- Drives a worm shaft at two speeds, chosen by moving a belt by hand.
- Datum: plane of the driving pulley's first groove; positive outward, mm.
- Driving pulley: pitch diameters 90 at 0 and 74 at 12, turning at 1,100 rpm, 150 away.
- Speeds wanted: 1,750 to 1,900 and 1,100 to 1,250 rpm.
- Belt: one welded round belt, 6 thick, 500 long unstretched, to run 4 to 7% stretched on either step.
- Worm shaft: 9.96 diameter, ending at 30. A bush flange has its face at −8, and this part limits the shaft's end play there.
- A cover lies 42 from the shaft's axis.
- Torque: about 0.3 N·m.
- 300 yearly.

Two ratios and one belt settle the diameters. With 54 and 70 mm pitch the speeds are 1,833 and 1,163 rpm, and each pair adds up to 144 mm. The belt's path is then 528 or 526 mm, 5 to 6% over its free length, so it needs no tensioner.

I turn the pulley from 6061 aluminium bar in one piece. The grooves are 6.6 mm wide with round bottoms and lie 12 mm apart, in line with the driver. The rims stand 2 mm above pitch diameter. The larger is 74 mm across and clears the cover by 5.

A 20 mm nose reaches to −7.9 and runs 0.1 mm from the bush flange, which sets the end play. On the outer side a 26 mm hub carries an M5 set screw, where a key can reach it. At 0.3 N·m that screw holds only 60 N at the shaft's surface.

CAD program (FreeCAD, mm):

```python
"""Feed pulley."""

import FreeCAD as App
import Part
from FreeCAD import Vector

PLAY = 0.1
EDGE_BREAK = 0.5
FEED_STEPS = (54, 70)
STEP_PITCH = 12
FEED_CORD = 6


def cord_rim(pitch_d):
    return pitch_d + 4


start = -8 + PLAY
small_r, large_r = (cord_rim(d) / 2 for d in FEED_STEPS)

# The (r, z) contour of the stepped pulley. Outer edges are chamfered.
contour = [
    (0, start),
    (10 - EDGE_BREAK, start),
    (10, start + EDGE_BREAK),
    (10, -STEP_PITCH / 2),
    (small_r - EDGE_BREAK, -STEP_PITCH / 2),
    (small_r, -STEP_PITCH / 2 + EDGE_BREAK),
    (small_r, STEP_PITCH / 2),
    (large_r - EDGE_BREAK, STEP_PITCH / 2),
    (large_r, STEP_PITCH / 2 + EDGE_BREAK),
    (large_r, 1.5 * STEP_PITCH - EDGE_BREAK),
    (large_r - EDGE_BREAK, 1.5 * STEP_PITCH),
    (13, 1.5 * STEP_PITCH),
    (13, 30 - EDGE_BREAK),
    (13 - EDGE_BREAK, 30),
    (0, 30),
]
points = [Vector(r, 0, z) for r, z in contour]
profile = Part.Face(Part.makePolygon(points + points[:1]))
pulley = profile.revolve(Vector(0, 0, 0), Vector(0, 0, 1), 360)

# Cord grooves
groove_r = 1.1 * FEED_CORD / 2
for k, d in enumerate(FEED_STEPS):
    bottom_r = (d - FEED_CORD) / 2
    z = k * STEP_PITCH
    upper = Vector(bottom_r + groove_r, 0, z + groove_r)
    lower = Vector(bottom_r + groove_r, 0, z - groove_r)
    arc = Part.Arc(upper, Vector(bottom_r, 0, z), lower).toShape()
    sides = Part.makePolygon([
        lower,
        Vector(bottom_r + 20, 0, z - groove_r),
        Vector(bottom_r + 20, 0, z + groove_r),
        upper,
    ])
    section = Part.Face(Part.Wire([arc] + sides.Edges))
    groove = section.revolve(Vector(0, 0, 0), Vector(0, 0, 1), 360)
    pulley = pulley.cut(groove)

# Reamed bore and the tapped hole for the set screw
bore = Part.makeCylinder(10 / 2, 50, Vector(0, 0, -10))
screw_hole = Part.makeCylinder(5 / 2, 15, Vector(0, 0, 25), Vector(1, 0, 0))

result = pulley.cut(bore).cut(screw_hole)
Part.show(result)
```
